The shoulder housing of a robot has two Ø160 legs at a right angle. Their outer corner is a ball of 80 mm radius, cut off by a 45° plane 34 mm from the crossing of the axes. Design the cap that completes this corner.

Datum: the cut plane, centred on the opening of 112 × 122 mm, whose long axis lies in the plane of the two legs. Twelve M3 threads go right through the 5 mm ledge round it, on an ellipse of 126 × 136 that lies the same way, at 15° and every 30° on in its parameter. Their M3 × 8 screws have a nylon patch that seals the threads, and take 0.15 N m. A soft gasket, 1 mm thick, lies between; it wants 0.8 mm, no less. It has a Ø6.4 hole at each screw.

Cable loops fill the space behind, so keep the inside as open as you can. The cap is the arm's coloured face and is knocked by people now and then. It carries no load. Technicians remove it for service. Expect 150 a year, indoors.

A coloured, knock-proof shell with screw bosses suits moulded ABS, and a simple single mould is enough for 150 a year.

The outside repeats the corner's own surface 1 mm smaller, so a small offset in assembly never stands proud. The wall is 2.5 mm, and the crown leaves 41.7 mm of height inside. The surface leans at least 26° to the draw direction, even at the rim, so the shell needs no extra draft.

Twelve bosses of Ø9.5 carry the screws in Ø6.2 wells, wide enough for an M3 head. Both are drafted 1°. Each head bears on 2.5 mm of plastic.

Below each boss a Ø6 foot, 0.8 mm high, passes through the gasket and rests on the housing. It sets the squeeze and takes the screw's force directly, so the rim doesn't bend.

The gate is inside the crown. Its Ø3.5 × 0.5 stub stays out of sight and off the feet.

The model, in FreeCAD:

```python
"""Dome large. z = 0 is its rim, 0.8 mm above the cut plane, and z points outward; y lies in the plane of the two legs."""

import FreeCAD as App
import Part
from FreeCAD import Vector
from math import atan2, cos, degrees, radians, sin, sqrt, tan

BIG_R = 80
DOME_INSET, DOME_WALL, DOME_SEAT, DOME_BOSS, DOME_WELL, DOME_DRAFT, DOME_SCREW = 1, 2.5, 2.5, 9.5, 6.2, 1, 3
DOME_FOOT = 6  # each boss stands on the housing through a hole in the gasket
DOME_GATE, DOME_STUB = 3.5, 0.5  # what is left of the sprue, inside the crown
GASKET_GAP = 0.8
CLEAR = {2.5: 2.9, 3: 3.4, 4: 4.5, 5: 5.5, 6: 6.6, 10: 11}

# The outer corner of a right-angled housing, cut off at 45 degrees for a dome.
cut = 34  # crossing of the axes to the dome's seat
circle = (63, 68)  # half axes of the screws' ellipse
screws = 12
first = 15

crown = BIG_R - DOME_INSET - DOME_WALL - cut - GASKET_GAP  # the dome's height inside
angles = [radians(first + 360 * k / screws) for k in range(screws)]
spots = [Vector(circle[0] * cos(a), circle[1] * sin(a), 0) for a in angles]


def section(*corners):
    """Half section of a round piece, from corners (diameter, z)."""
    points = [Vector(d / 2, 0, z) for d, z in corners]
    return Part.Face(Part.makePolygon(points + points[:1]))


def cap(inset):
    """The corner's own surface, so much smaller, above the dome's rim."""
    r = BIG_R - inset
    crossing = Vector(0, 0, -cut - GASKET_GAP)

    # two round legs with a ball at the outer corner
    legs = [Part.makeCylinder(r, r, crossing, Vector(0, side, -1)) for side in (1, -1)]
    start, end = crossing + Vector(r, 0, 0), crossing - Vector(r, 0, 0)
    middle = crossing + Vector(0, r / sqrt(2), r / sqrt(2))
    half_disc = Part.Face(Part.Wire([
        Part.Arc(start, middle, end).toShape(),
        Part.LineSegment(end, start).toShape(),
    ]))
    ball = half_disc.revolve(crossing, Vector(1, 0, 0), 90)

    above = Part.makeBox(4 * r, 4 * r, 2 * r, Vector(-2 * r, -2 * r, 0))
    ball, *legs = [piece.common(above) for piece in [ball] + legs]
    return ball.multiFuse(legs).removeSplitter()


def dome_wells():
    """The wells and holes of a dome's screws."""
    flare = 2 * BIG_R * tan(radians(DOME_DRAFT))
    well = section(
        (0, -1),
        (CLEAR[DOME_SCREW], -1),
        (CLEAR[DOME_SCREW], DOME_SEAT),
        (DOME_WELL, DOME_SEAT),
        (DOME_WELL + flare, BIG_R),
        (0, BIG_R),
    ).revolve(Vector(0, 0, 0), Vector(0, 0, 1), 360)
    return [well.translated(spot) for spot in spots]


def dome_room():
    boss = Part.makeCone(DOME_BOSS / 2, DOME_BOSS / 2 + BIG_R * tan(radians(DOME_DRAFT)), BIG_R)
    # each boss has its seam towards the wall
    bosses = [
        boss.rotated(Vector(0, 0, 0), Vector(0, 0, 1), degrees(atan2(spot.y, spot.x))).translated(spot)
        for spot in spots
    ]
    return cap(DOME_INSET + DOME_WALL).cut(bosses)


def make_dome():
    dome = cap(DOME_INSET).cut(dome_room())
    feet = [Part.makeCylinder(DOME_FOOT / 2, GASKET_GAP, spot - Vector(0, 0, GASKET_GAP)) for spot in spots]
    dome = dome.multiFuse(feet).removeSplitter()
    dome = dome.cut(dome_wells())
    stub = Part.makeCylinder(DOME_GATE / 2, 2 * DOME_STUB, Vector(0, 0, crown - DOME_STUB))
    return dome.fuse(stub).removeSplitter()


result = make_dome()
Part.show(result)
```
